This knob sets and confirms the temperature of a laboratory chiller.

- Datum: outer face of the panel, on the shaft's axis.
- Encoder shaft: 6 mm, end at 10.5 mm. A flat 1.5 mm from the axis runs from 4.5 mm to the end.
- Encoder bush: 7 mm across, end at 3.5 mm.
- Motion: turns without end, 24 clicks of 18 N mm; pushes in 0.5 mm at 5 N.
- A coloured cap, 14.7 mm across and 2.5 mm thick at its rim, closes the middle of the face.
- Room: 34 mm across; a display lies above and the panel's edge below.
- Used with gloved, wet fingers. It must stay on without a screw.
- 2,000 a year.

Wet gloves call for a large grip, and 34 mm is free. At 29 mm across, a click of 18 N mm needs 18 / 14.5 = 1.2 N at the rim.

ABS is injection moulded as a shell with a wall of about 2 mm round a hollow, because a solid knob would sink at its face. The outside tapers 0.3 mm over its 12 mm height for release.

The hub starts 3 mm above the rim. With the rim 1.5 mm off the panel, the hub clears the encoder's bush by 1 mm and still by 0.5 mm when pushed. At its mouth the D-shaped bore is 0.1 mm larger in radius than the shaft, and three ribs reach 0.12 mm into the shaft's outline. They crush as the knob goes on, which takes up the tolerance of both parts and holds without a screw.

The bore runs through into a recess of 15 mm diameter and 2.5 mm depth, where the cap covers it.

CAD program (CadQuery, mm):

```python
"""Knob. z = 0 is its rim, 1.5 mm off the panel's outer face; z points away from the panel."""

import math

import cadquery as cq

SIDES = (-1, 1)
KNOB_D = 29
KNOB_H = 12
KNOB_CAP_D = 15
SHAFT_D = 6
SHAFT_FLAT = 1.5
RIB_OUT, RIB_CRUSH = 0.45, 0.12


def turned(profile):
    """Revolves a closed profile of (radius, z) about z; a third number rounds that corner."""
    points = [p[:2] for p in profile]
    section = cq.Sketch().polygon(points + points[:1])
    for r, z, radius in (p for p in profile if len(p) == 3):
        section.reset().vertices(cq.selectors.NearestToPointSelector((r, z, 0))).fillet(radius)
    return cq.Workplane("XZ").placeSketch(section.reset()).revolve(360, (0, 0, 0), (0, 1, 0))


r, seat = KNOB_D / 2, KNOB_CAP_D / 2
knob = turned([(r, 0), (r - 0.3, KNOB_H, 1), (seat, KNOB_H), (seat, KNOB_H - 2.5), (0, KNOB_H - 2.5), (0, 3), (4.7, 3), (4.8, KNOB_H - 4, 0.6),
               (seat + 1.5, KNOB_H - 4, 0.6), (seat + 1.6, KNOB_H - 2.5, 0.6), (r - 2.2, KNOB_H - 2.5, 0.8), (r - 2, 0)])

# D bore for the 6 mm flatted shaft, with three crush ribs
rib = (SHAFT_D / 2 + RIB_OUT) * math.sin(math.radians(45))
section = (
    cq.Sketch()
    .circle(SHAFT_D / 2 + 0.1)
    .push([(0, SHAFT_FLAT + 0.1 + SHAFT_D / 2)])
    .rect(2 * SHAFT_D, SHAFT_D, mode="s")
    .reset()
    .push([(0, SHAFT_FLAT + RIB_OUT)] + [(s * rib, -rib) for s in SIDES])
    .circle(RIB_OUT + RIB_CRUSH, mode="s")
    .reset()
    .clean()
)
bore = cq.Workplane("XY").workplane(offset=3).placeSketch(section).extrude(KNOB_H - 5, taper=0.6)

result = knob.cut(bore)
```
